Connects the socket of a below-knee prosthesis to the clamp on its foot.

- Datum: centre of the socket's dome; distances count downward.
- Socket side: dome of 25 mm radius with a square pyramid that points down, 16 mm across its end at 33 mm, faces at 15 degrees, corners turned to 20 mm across. Round the dome the socket's flat underside, 56 mm across, lies 10.5 mm from the datum; the head must clear it at full tilt.
- The joint must tilt 7 degrees in both directions at once and lock with four M8 set screws, 15 N m each.
- Foot side: a slit clamp with a bore of 30.00 mm, 30.5 mm deep. Its shoulder lies 82 mm from the datum, and its screw squeezes between 56 and 70 mm from it.
- Loads: 168 N m of bending and 35 N m of twist a step, 500 N m of bending in a rare stumble.
- Light weight matters; sweat and salt reach it.
- Number needed: 300 a year.

Making head and tube in one piece saves a joint that would have to carry the full bending moment. It is turned from a bar of stainless steel 420, tempered to a yield of about 730 MPa.

The tube is 30 mm outside with a 2 mm wall. Its section modulus is 1,155 mm³, so a step gives 145 MPa and a stumble 433. It is ground to 29.96 mm, so that the clamp has almost no play to close. The last 12 mm lie beyond the clamp's squeeze and are bored out to 27 mm to save weight.

The head is 44 mm across. Its throat narrows to 24 mm at the set screws to give them more thread, and widens to 27 beyond them, where the tilted pyramid needs room. Four reliefs, 31.4 mm across, clear the pyramid's corners at full tilt, where they reach 30.9. Between the screws, four flats 39 mm apart trim the outside.

CAD program (CadQuery, mm):

```python
"""Tube receiver, drawn upside down: z counts from the centre of the socket's dome down the leg."""

from math import radians, sqrt, tan
import cadquery as cq

DOME_R = 25
PYRAMID_W = 16
PYRAMID_TOP = 33
PYRAMID_ANGLE = 15
RIM = 16.5
THROAT_D, THROAT_TOP = 24, 27.5  # narrow at the set screws, so that each has a diameter of thread
POCKET_D, POCKET_Z = 27, 31  # and wide above them, where the tilted pyramid needs room
RELIEF_ACROSS, RELIEF_D, RELIEF_TOP = 31.4, 10.5, 32  # between the screws the pyramid's corners have room to tilt both ways, and to lift out past two screws
SET_SCREW_D = 8
SET_SCREW_Z = 30  # 6 mm of metal lie between each tapped hole and the rim, and take the screws' hoop force
EDGE = 0.5
TUBE_D = 30
TUBE_WALL, TUBE_PLAY = 2, 0.04  # tube and clamp are ground, so that the sleeve has little play to close
RECEIVER_RIM_D, RECEIVER_HEAD_D, RECEIVER_FLATS = 38.5, 44, 39
RECEIVER_HEAD, RECEIVER_NECK = 32, 37.5
RECEIVER_POCKET, RECEIVER_END = 35, 82
TUBE_END_D, TUBE_END = 27, 12  # the tube's end, past the clamp's lug, bears little and is bored out
SCREW_TURNS = (0, 90, 180, 270)


def on_dome(r):
    """Height of the dome, and of the seat that rides on it, at radius r."""
    return sqrt(DOME_R**2 - r**2)


def pyramid_half(z):
    return PYRAMID_W / 2 - (PYRAMID_TOP - z) * tan(radians(PYRAMID_ANGLE))


def set_screw_place(turn, length):
    """Outer end of a set screw whose tip bears squarely on the pyramid."""
    return (
        cq.Location((0, 0, 0), (0, 0, 1), turn)
        * cq.Location((pyramid_half(SET_SCREW_Z), 0, SET_SCREW_Z), (0, 1, 0), 90 + PYRAMID_ANGLE)
        * cq.Location((0, 0, length))
    )


def receiver_cuts(flats, top):
    """Four flats on a receiver's head, four reliefs inside them, and the four tapped holes between them."""
    cuts = (
        cq.Workplane("XY")
        .polarArray(flats / 2 + DOME_R / 8, 45, 360, 4)
        .rect(DOME_R / 4, DOME_R * 1.1)
        .extrude(top)
    )
    reliefs = (
        cq.Workplane("XY")
        .polarArray((RELIEF_ACROSS - RELIEF_D) / 2, 45, 360, 4)
        .circle(RELIEF_D / 2)
        .extrude(RELIEF_TOP)
    )
    cuts = cuts.union(reliefs)
    for turn in SCREW_TURNS:
        screw = cq.Workplane(cq.Plane(set_screw_place(turn, 0))).circle(SET_SCREW_D / 2).extrude(DOME_R)
        cuts = cuts.union(screw)
    return cuts


def seat_outline(rim_d, pocket_end):
    """A receiver's turned inside: rim, hollow seat, throat and pocket."""
    throat_r, pocket_r = THROAT_D / 2, POCKET_D / 2
    middle_r = (RIM + throat_r) / 2
    return (
        cq.Workplane("XZ")
        .moveTo(rim_d / 2, RIM)
        .lineTo(on_dome(RIM), RIM)
        .threePointArc((middle_r, on_dome(middle_r)), (throat_r, on_dome(throat_r)))
        .lineTo(throat_r, THROAT_TOP)
        .lineTo(pocket_r, POCKET_Z)
        .lineTo(pocket_r, pocket_end)
    )


r, bore_r = (TUBE_D - TUBE_PLAY) / 2, TUBE_D / 2 - TUBE_WALL
receiver = (
    seat_outline(RECEIVER_RIM_D, RECEIVER_POCKET)
    .lineTo(bore_r, RECEIVER_POCKET)
    .lineTo(bore_r, RECEIVER_END - 2 * TUBE_END)
    .lineTo(TUBE_END_D / 2, RECEIVER_END - TUBE_END)
    .lineTo(TUBE_END_D / 2, RECEIVER_END)
    .lineTo(r - EDGE, RECEIVER_END)
    .lineTo(r, RECEIVER_END - EDGE)
    .lineTo(r, RECEIVER_NECK)
    .lineTo(RECEIVER_HEAD_D / 2, RECEIVER_HEAD)
    .close()
    .revolve(360, (0, 0, 0), (0, 1, 0))
    .cut(receiver_cuts(RECEIVER_FLATS, RECEIVER_NECK))
)

result = receiver
```
